This is the side wall of a class II, IP65 outdoor cabinet; one shape serves left and right, 16,000 a year. From the centre of its outer face, cap rims with 4 mm skirts, 362 mm deep, stand 431.35 mm up and down, sloping away from the centre by 1 degree as they run in, on 4 mm sponge seals squeezed by a third, with screw bosses 3 mm inside the rims, 54 mm in at ±158 mm depth and 26 mm in at mid-depth; front and rear gaskets need an edge 63 mm in at ±197 mm depth. Hinges at 0 and ±390 mm (14.7 Nm each), lock hooks at ±195 and ±390 mm (125 N each) and the rear panel use hole pairs 40 mm apart, 38 mm in; plate brackets take M8 at 240 x 500 mm, 94 N each, and the wall may reach 85 mm in and must pass the 960 °C glow wire.

The wall has to seal on all four edges and carry metal fittings without any metal path between inside and outside. Compression-moulded SMC is insulation and structure in one 4 mm wall. The part is an open tray 65 mm deep with 1 degree of draft, symmetric so that one mould serves both sides. Its front and rear flanges end in 4 mm lips that press into the gaskets.

Each end has a tongue 5.7 mm high. It crosses the 2.7 mm seam, enters the cap's skirt with 0.3 mm of play and bears on the bosses, so the screws can't crush the sponge further.

The holes in the front and rear flanges lie across the pull and are drilled in a jig. All twenty are 17 mm deep and end in pads, with about 4.5 mm left behind them. Ribs join the front and rear pads. The four M8 inserts sit in 24 mm bosses above a 3 mm floor.

CAD program (CadQuery, mm):

```python
"""Side."""

from math import radians, tan
import cadquery as cq

HEIGHT = 1000
WALL, RIB, DRAFT = 4, 2.8, 1
CORNER_R = WALL / 2
LEAN = tan(radians(DRAFT))
BODY_DEPTH = 362
SEAM_Z, SEAM_GAP = 70, 2.7
SIDE_HEIGHT = HEIGHT - 2 * SEAM_Z - SEAM_GAP
FRAME, LIP_Y = 65, 197  # depth of the side's flanges, tip of the sealing lip
STATIONS = (-390, -195, 0, 195, 390)  # pairs of blind holes up each flange, from mid-height
HOLE_IN, HOLE_PITCH = 38, 40
TONGUE_IN, TONGUE_RISE = WALL + 0.3, SEAM_GAP + 3  # each end of a side steps up into the cap's rim, which it locates
TONGUE_R = 1  # at its root, under the joint seal
JOINT_SCREWS = [(54, -158), (26, 0), (54, 158)]  # from the outer face and from mid-depth; two stand close to the lips
SIDE_INSERTS = [(x, y) for x in (-120, 120) for y in (-250, 250)]  # ISO metric M8, for plate brackets
INSERT_PILOT, INSERT_DEEP, INSERT_BOSS = 11.2, 16.5, (24, 19.5)
SEAL_R = 4
SHELL_PILOT = 4.1
SHELL_CLEAR = 5.5
SHELL_DEEP = 17
FOOT_END = HOLE_IN + 8


def flange(turn, reach):
    """On the outside of a side's drafted flange: x runs in from the outer edge, y along it, z out of the face."""
    around = cq.Location((0, 0, 0), (0, 0, 1), turn)
    return cq.Workplane(cq.Plane(around * cq.Location((reach, 0, 0), (0, 1, 0), 90 - DRAFT)))


HOLE_ROWS = [y + dy for y in STATIONS for dy in (-HOLE_PITCH / 2, HOLE_PITCH / 2)]


def prism(length, width, height, corner=0):
    """A block that stands on the open side of the frame and narrows by the draft."""
    profile = cq.Sketch().rect(length, width)
    if corner:
        profile = profile.vertices().fillet(corner).reset()
    return cq.Workplane("XY", origin=(0, 0, -FRAME)).placeSketch(profile).extrude(height, taper=DRAFT)


def uprights(edge):
    """The edges where a pad or a long rib meets a wall along the pull."""
    c = edge.Center()
    pad = abs(c.x) > 177 and abs(c.y) < 418 and -FOOT_END + 1 < c.z < -WALL - 1
    rib = abs(c.y) > 424 and abs(c.x) < 122 and -2 * WALL < c.z < -WALL - 1
    return pad or rib


drilled = True

length, width = SIDE_HEIGHT + 2 * FRAME * LEAN, BODY_DEPTH + 2 * FRAME * LEAN

side = (
    prism(width, length, FRAME)
    .edges("|Y and >Z")
    .fillet(3)
    .union(prism(2 * LIP_Y, length, WALL))
    .edges(cq.selectors.BoxSelector((-183, -1, WALL - FRAME - 1), (183, 1, WALL - FRAME + 1)))
    .fillet(CORNER_R)
)

tongue = (
    prism(BODY_DEPTH - 2 * TONGUE_IN, length + 2 * TONGUE_RISE, FRAME - TONGUE_IN)
    .edges("|Y and >Z")
    .fillet(SEAL_R)
)
roots = cq.selectors.BoxSelector((-177, 428, -FRAME - 1), (177, 431, -WALL), boundingbox=True) + cq.selectors.BoxSelector(
    (-177, -431, -FRAME - 1), (177, -428, -WALL), boundingbox=True
)
side = side.union(tongue).edges(roots).fillet(TONGUE_R)

room = (
    prism(BODY_DEPTH - 2 * (TONGUE_IN + WALL), length + 2 * (TONGUE_RISE - WALL), FRAME - TONGUE_IN - WALL, 3.5)
    .edges(">Z")
    .fillet(CORNER_R)
    .union(prism(width - 2 * WALL, length - 2 * WALL, FRAME - WALL, 4))
)

# ribs, and pads that keep the flange holes blind
ribs = (
    cq.Workplane("XY")
    .pushPoints([(0, y) for y in HOLE_ROWS])
    .rect(BODY_DEPTH - 6, RIB)
    .extrude(8, taper=DRAFT)
    .pushPoints([(x, y) for x in (-(BODY_DEPTH - 23) / 2, (BODY_DEPTH - 23) / 2) for y in HOLE_ROWS])
    .rect(20, 12)
    .extrude(FOOT_END - 3, taper=DRAFT)
    .pushPoints([(x, 0) for x, _ in SIDE_INSERTS[::2]])
    .rect(RIB, SIDE_HEIGHT - 6)
    .extrude(9, taper=DRAFT)
    .pushPoints(SIDE_INSERTS)
    .circle(INSERT_BOSS[0] / 2)
    .extrude(INSERT_BOSS[1] + 1 - WALL, taper=DRAFT)
    .rotate((0, 0, 0), (1, 0, 0), 180)
    .translate((0, 0, 1 - WALL))
)
room = room.cut(ribs)
room = room.edges(">Z").add(room.edges().filter(uprights)).fillet(CORNER_R)

insert_holes = (
    cq.Workplane("XY", origin=(0, 0, -INSERT_BOSS[1]))
    .pushPoints(SIDE_INSERTS)
    .circle(INSERT_PILOT / 2)
    .extrude(INSERT_DEEP, taper=0.6)
)
side = side.cut(room).cut(insert_holes)

if drilled:
    for turn in (0, 180):
        side = side.cut(
            flange(turn, BODY_DEPTH / 2)
            .pushPoints([(HOLE_IN, y) for y in HOLE_ROWS])
            .circle(SHELL_PILOT / 2)
            .extrude(-SHELL_DEEP)
        )
    for turn in (90, 270):
        side = side.cut(
            flange(turn, SIDE_HEIGHT / 2)
            .workplane(offset=TONGUE_RISE)
            .pushPoints(JOINT_SCREWS)
            .circle(SHELL_CLEAR / 2)
            .extrude(-(WALL + 1))
        )

result = side
```
